A robot arm's hollow foot is open underneath, and this part closes it against dust and splashes before the arm is bolted down.
- It lies in a round recess, 118 mm across, whose flat seat is 4.5 mm above the mounting plate. Nothing may touch that plate.
- Three M3 threads in the seat, on a 109 mm circle at 60°, 180° and 300°. The screws have button heads 1.65 mm high.
- A foam ring, 94 to 101.4 mm across and 2 mm thick, lies under a ledge of the foot 1.3 mm above the seat, and presses on the cover's upper face with a few tens of newtons.
- A cable receptacle with a foot of 33 x 18 mm is glued to its upper face, near the middle.
- It comes off for service.
- 4,000 a year.

Nothing but foam pushes on this cover, so a flat disc does. It is laser-cut from 1.5 mm 5052 sheet and tumbled to take off the burrs; it needs no bends and no tool of its own.

At 117 mm across it drops into the recess with 0.5 mm all round. Height is the tight dimension: 1.5 mm of sheet and 1.65 mm of screw head use 3.15 of the 4.5 mm, which leaves 1.35 mm over the plate. The three 3.4 mm holes lie outside the foam ring, so the screws need no seals. Round them the disc rests metal on metal, and the screws can be tightened without crushing the foam further. The middle stays plain, as a clean face for the glued receptacle.

CAD program (CadQuery, mm):

```python
"""Base cover. z = 0 is its underside, 3 mm above the mounting plate."""

import cadquery as cq

METRIC = {
    3: dict(clear=3.4),
}
FLOOR_COVER_R = 58.5
FLOOR_THICK = 1.5
FLOOR_CIRCLE_R = 54.5
FLOOR_ANGLES = (60, 180, 300)

cover = (
    cq.Workplane("XY")
    .circle(FLOOR_COVER_R)
    .extrude(FLOOR_THICK)
    .faces(">Z")
    .workplane(origin=(0, 0, FLOOR_THICK))
    .polarArray(FLOOR_CIRCLE_R, FLOOR_ANGLES[0], 360, len(FLOOR_ANGLES))
    .hole(METRIC[3]["clear"])
)

result = cover
```
